A thin stainless tube, 10 mm outside with a 0.5 mm wall, turns only slowly inside a spinning shaft and carries a robot's air hoses. Its outer end is centred by a ball bearing, 10 × 19 × 5, bonded to the tube and let in flush with the shaft's end. I need the piece that sets how deep the tube sits, by resting on the bearing's inner ring, which is 12.8 mm across.

The shaft's end is 37 mm across and turns at up to 5,500 rpm, so nothing may touch it in service. A printed hose reel fits over this piece with a 30.3 mm seat and two M3 screws on a 24 mm circle. The hoses only tug lightly.

For service, tube and bearing must come out of the shaft without a special puller. The tube's wall is too thin for a thread or a pin. Quantity is 300 a year.

With a 0.5 mm wall, the only good hold on the tube is a bonded joint, so the collar is a ring with a plain 10 mm bore, 5 mm long. I turn it from 304, like the tube. It needs no plating, which would upset the bore and the bond.

A nose of 12.6 mm diameter, 1 mm high, rests on the inner ring alone. It holds the 30 mm flange 1 mm clear of the spinning shaft.

The flange is 4 mm thick and has two M3 threads right through it on the 24 mm circle. In service they hold the reel. With the reel off, two longer screws in the same threads press on the shaft's end face and jack out collar, tube and bearing together. No puller is needed, only a stationary shaft.

The part in build123d (millimetres):

```python
"""Liner collar. The shoulder of the tube (the liner) on its bearing. It carries the reel; two longer screws in its threads jack liner and bearing out of the shaft.
Z points out of the shaft; the shaft's end and the bearing's face, on which the nose rests, lie at z = 90."""

from collections import namedtuple
from math import cos, radians, sin, sqrt, tan
from build123d import *

WEB5_X = 64
GROOVE_R, GROOVE_DEPTH, GROOVE_FLARE, GROOVE_TIP = 1.6, 2.2, 7, 0.5
PULLEY_Z = 12
PULLEY_W = 14
WAYS = {"+X": (1, 0, 0), "-X": (-1, 0, 0), "+Y": (0, 1, 0), "-Y": (0, -1, 0), "+Z": (0, 0, 1), "-Z": (0, 0, -1)}
ACROSS = {"+X": "+Y", "-X": "-Y", "+Y": "-X", "-Y": "+X", "+Z": "+X", "-Z": "+X"}
PITCH = {3: 0.5, 4: 0.7, 5: 0.8, 6: 1, 8: 1.25, 10: 1.5, 12: 1.75, 16: 2}
MIDDLE = [(0, 0)]
CUT = Mode.SUBTRACT
Cut = namedtuple("Cut", "kind name places size depth core lead pitch hole", defaults=(0, 0, 0, 0))


def on(way, level, points=MIDDLE, frame=Location()):
    """Places on the face that looks along way at that level; points are the other two coordinates."""
    k = "XYZ".index(way[1])
    return [frame * Plane((*p[:k], level, *p[k:]), WAYS[ACROSS[way]], WAYS[way]).location for p in points]


def ring(d, count, start=0.0, centre=(0, 0)):
    """Points evenly spaced on a circle."""
    turns = [radians(start + 360 * k / count) for k in range(count)]
    return [(centre[0] + d / 2 * cos(t), centre[1] + d / 2 * sin(t)) for t in turns]


def groove_flank(d):
    """One side of the groove on +x: where its root arc ends, where its flank ends, and where its tip arc leaves the rim."""
    up, out = (Vector(1, 0).rotate(Axis.Z, GROOVE_FLARE + quarter) for quarter in (0, 90))
    root = Vector(d / 2 - GROOVE_DEPTH + GROOVE_R, 0) + out * GROOVE_R
    beside = root + out * GROOVE_TIP
    flank = up * (sqrt((d / 2 + 0.02 - GROOVE_TIP) ** 2 - beside.dot(out) ** 2) - beside.dot(up))
    return root, root + flank, beside + flank + (beside + flank).normalized() * GROOVE_TIP


def tapped(name, places, d, depth, pitch=0):
    pitch = pitch or PITCH[d]
    return Cut("tap", name, places, d, depth, pitch=pitch, hole=depth + 2.5 * pitch)


def outline(points, plane=Plane.XY):
    """A sketch through corners (a, b) or (a, b, radius)."""
    area = sum(p[0] * q[1] - p[1] * q[0] for p, q in zip(points, [*points[1:], points[0]]))
    with BuildSketch(plane) as shape:
        Polygon(*[p[:2] for p in points][:: 1 if area > 0 else -1], align=None)
        for a, b, radius in (p for p in points if len(p) > 2):
            fillet(shape.vertices().sort_by_distance((a, b))[0], radius)
    return shape.sketch


def spin(points, place=Location(), mode=Mode.ADD):
    """Revolves corners (radius, z) about the Z of place, in the part that is being built."""
    revolve(place * outline(points, Plane.XZ), Axis.Z.located(place), mode=mode)


Turned = namedtuple("Turned", "start outside inside leads", defaults=({},))


def stepped(piece, way, edge=0.5):
    """Corners along the outside (way 1) or the bore (way -1) of a turned piece, with every edge chamfered."""
    points, start, steps = [], piece.start, piece.outside if way > 0 else piece.inside
    for k, (d, end) in enumerate(steps):
        r = d / 2
        rises, falls = (not 0 <= j < len(steps) or way * (d - steps[j][0]) > 2 * edge for j in (k - 1, k + 1))
        first, last = (piece.leads.get((d, z), (edge, edge)) for z in (start, end))
        points += [(r - way * first[0], start), (r, start + first[1])] if rises else [(r, start)]
        points += [(r, end - last[1]), (r - way * last[0], end)] if falls else [(r, end)]
        start = end
    return points


def turn(piece):
    spin(stepped(piece, 1) + stepped(piece, -1)[::-1])


def room(cut):
    """What one feature takes away, with its mouth on z = 0."""
    if cut.kind in ("face", "pocket"):
        with BuildPart() as taken:
            with BuildSketch():
                if not isinstance(cut.size, tuple):
                    Circle(cut.size / 2)
                elif cut.kind == "face":
                    Rectangle(*cut.size)
                elif cut.size[1] > 2 * cut.size[2]:
                    RectangleRounded(*cut.size)
                else:
                    SlotOverall(*cut.size[:2])
            extrude(amount=cut.depth if cut.kind == "face" else -cut.depth)
        return taken.part
    r = cut.size / 2
    if cut.kind in ("spigot", "groove"):
        with BuildPart() as taken:
            with BuildSketch():
                if cut.kind == "groove":
                    root, flank, tip = groove_flank(cut.size)
                    with BuildLine():
                        mirror([Line(root, flank), RadiusArc(flank, tip, -GROOVE_TIP), Line(tip, (r + 1, 0))], Plane.XZ)
                        ThreePointArc(root, (r - GROOVE_DEPTH, 0), (root.X, -root.Y))
                    make_face()
                else:
                    Circle(cut.core / 2)
                    Circle(r, mode=CUT)
            extrude(amount=-cut.depth)
        return taken.part
    points = [(0, 0), *([(r + cut.lead, 0), (r, -cut.lead)] if cut.lead else [(r, 0)]), (r, -cut.depth)]
    if cut.hole:
        r -= cut.pitch / 2 or 0.1
        points += [(r, -cut.depth), (r, -cut.hole)]
    point = r * tan(radians(20)) if cut.kind != "bore" and r <= 12.5 else 0
    with BuildPart() as taken:
        spin([*points, (0, points[-1][1] - point)])
    return taken.part


def machine(cuts):
    """Takes the features out of the part that is being built."""
    for holes in (False, True):
        rooms = [(room(cut), cut.places) for cut in cuts if (cut.kind in ("drill", "tap", "ream")) == holes]
        if rooms:
            add([place * taken for taken, places in rooms for place in places], mode=CUT)


PULLEY_END = PULLEY_Z + PULLEY_W
TILT_END = WEB5_X + PULLEY_END
LINER_D = 10
COLLAR_END, LINER_COLLAR_D, REEL_SCREWS = TILT_END + 5, 30, ring(24, 2, 75)
LINER_COLLAR = Turned(TILT_END, [(12.6, TILT_END + 1), (LINER_COLLAR_D, COLLAR_END)], [(LINER_D, COLLAR_END)], {(12.6, TILT_END): (0.2, 0.2), (LINER_D, TILT_END): (0.2, 0.2)})
LINER_COLLAR_CUTS = [tapped("reel", on("+Z", COLLAR_END, REEL_SCREWS), 3, 5)]
piece = LINER_COLLAR
cuts = LINER_COLLAR_CUTS

with BuildPart() as part:
    turn(piece)
    machine(cuts)

result = part.part
```
